An 8 mm steel shaft leaves a model tank's gearbox through a steel plate and the hull's plastic wall, and carries the track's sprocket outside. It needs a bearing there.
- From the plate's inner face outward: plate 0 to 1.2 with a hole of 10.94; gap to 4.0; plastic wall to 6.2 with a hole of 11.3.
- The output gear's face is 1.2 inside the plate's inner face.
- The sprocket's middle is 32 mm outside that same face, so the load overhangs.
- Sideways load about 50 N at 320 rpm, and up to 170 N for a moment when a track is blocked.
- Pressed into the plate before assembly; the plate and bearing then slide into the wall together.
- No lubrication by the user. 40,000 a year.

An overhung load wants the bearing as far out as it can go. The bush therefore runs 6.2 mm from its flange, through the plate and flush with the outside of the wall. It is pressed into the plate and has 0.15 a side in the wall's hole. Once the thin plate gives by that much, the wall takes the track's pull.

With the 1 mm flange the bearing is 7.2 long. At 170 N that is 170 / (8 x 7.2) = 3 MPa on average, and under 1 MPa in running, which is easy for oil-filled sintered bronze. The oil in its pores saves the user any lubrication.

The shape suits pressing in a stepped die: a plain tube 11 across with a flange of 14, and no undercut. A square edge 11.0 across at its outer end would catch and shave in the plate's 10.94 hole. A chamfer of 0.3 at 45 degrees therefore narrows that end to 10.4, which enters the hole with 0.27 a side. It leaves the bush 1.9 of the wall's 2.2 to bear on. The flange seats on the plate and leaves 0.2 to the gear. The bore is sized to 8.1. Pressing the bush into the plate closes it by less than 0.06, and only near the plate; farther out it keeps 0.1 of play, which is still a free running fit.

The model, in build123d:

```python
"""Main bush. z = 0 is the plate's inner face, on which the flange seats; z points into the gearbox, so plate and wall lie at negative z."""

from build123d import *

TUB_Y = 62.7
PLATE_T = 1.2
PLATE_Y = 34.5
GEAR_ROOM = 20.8
BUSH_FLANGE = 1.0
MAIN_BUSH_D = 11.0
MAIN_BUSH_LEAD_IN = 0.3  # at the outer end, which enters the plate's tighter hole first
SHAFT_D = 8.0
MAIN_BUSH_L = TUB_Y - PLATE_Y - PLATE_T - GEAR_ROOM  # through plate and tub, so that the wall takes the track's pull
MAIN_BUSH_BORE = SHAFT_D + 0.1  # as sintered and sized; it closes a little where the plate grips the bush


def outline(points, plane=Plane.XY):
    """A polygon; a third number rounds that corner."""
    with BuildSketch(plane) as sketch:
        with BuildLine():
            Polyline(*(point[:2] for point in points), close=True)
        make_face()
        for x, y, radius in (point for point in points if len(point) == 3):
            fillet(sketch.vertices().sort_by_distance((x, y, 0))[0], radius)
    return sketch.sketch


def spun(points):
    """A half section as (radius, z), to revolve about z."""
    return outline(points, Plane.XZ)


profile = [(MAIN_BUSH_BORE / 2, -MAIN_BUSH_L), (MAIN_BUSH_D / 2 - MAIN_BUSH_LEAD_IN, -MAIN_BUSH_L), (MAIN_BUSH_D / 2, MAIN_BUSH_LEAD_IN - MAIN_BUSH_L), (MAIN_BUSH_D / 2, 0), (7, 0), (7, BUSH_FLANGE), (MAIN_BUSH_BORE / 2, BUSH_FLANGE)]

with BuildPart() as piece:
    revolve(spun(profile), Axis.Z)

result = piece.part
```
